A chair's seat plate rocks 12 degrees on this hinge pin. The plate's two 4 mm ears have their outer faces 72 mm apart, and between them two plastic bushes sit in a 58 mm tube; all the holes are 12.3 mm. A heavy sitter off to one side puts up to 3,700 N on one ear, the bracket of a lever stands 15.5 mm ahead of the pin's axis beside the right ear, the pin must come out for service, and the yearly need is 20,000.

The holes leave 0.3 mm of running play round a 12 mm pin. In shear, 3,700 N on its 113 mm² is only 33 MPa. Bending is harder on it. Each bush carries the pin over 14.6 mm, and the middle of that length lies 9.7 mm from the middle of the ear, so the pin sees about 36 N m. On its section modulus of 170 mm³ that is about 210 MPa. Cold-drawn C10C yields at about 300 MPa, so the pin holds, but it must be headed from drawn wire and not annealed afterwards: soft, it could bend.

The pin must stay in place while the seat rocks, yet come out again. It has a head at one end and a groove for a spring clip at the other. The head is 18 mm across and 3 mm thick, so it covers the ear's hole well. The groove starts 72.6 mm from the head, which gives 0.6 mm of end play over the ears. Its 10 mm neck and 1.25 mm width suit a standard DIN 6799 clip, which stays clear of the lever's bracket.

About 3 mm of full-diameter steel stands beyond the groove to back the clip, and a 1 mm chamfer leads the pin through four holes.

At 20,000 a year, cold heading from C10C wire wastes no bar. The head takes under 7 mm of wire. The groove is rolled, and zinc protects the pin.

The model, in CadQuery:

```python
"""Pivot pin."""

import cadquery as cq

PIVOT_D = 12
PLATE_W = 72
PIN_L, PIN_HEAD_D, PIN_HEAD_H, PIN_GROOVE, CLIP_D, CLIP_GROOVE = PLATE_W + 6, 18, 3, PLATE_W + 0.6, 10, 1.25  # groove for a DIN 6799 10 clip


def turned(*points):
    """A solid of revolution about z, from (radius, height) corners."""
    return cq.Workplane("XZ").polyline(points).close().revolve(360, (0, 0), (0, 1))


r, head, neck, past = PIVOT_D / 2, PIN_HEAD_D / 2, CLIP_D / 2, PIN_GROOVE + CLIP_GROOVE

result = turned((0, -PIN_HEAD_H), (head - 0.5, -PIN_HEAD_H), (head, 0.5 - PIN_HEAD_H), (head, 0), (r, 0), (r, PIN_GROOVE), (neck, PIN_GROOVE), (neck, past), (r, past),
                (r, PIN_L - 1), (r - 1, PIN_L), (0, PIN_L))
```
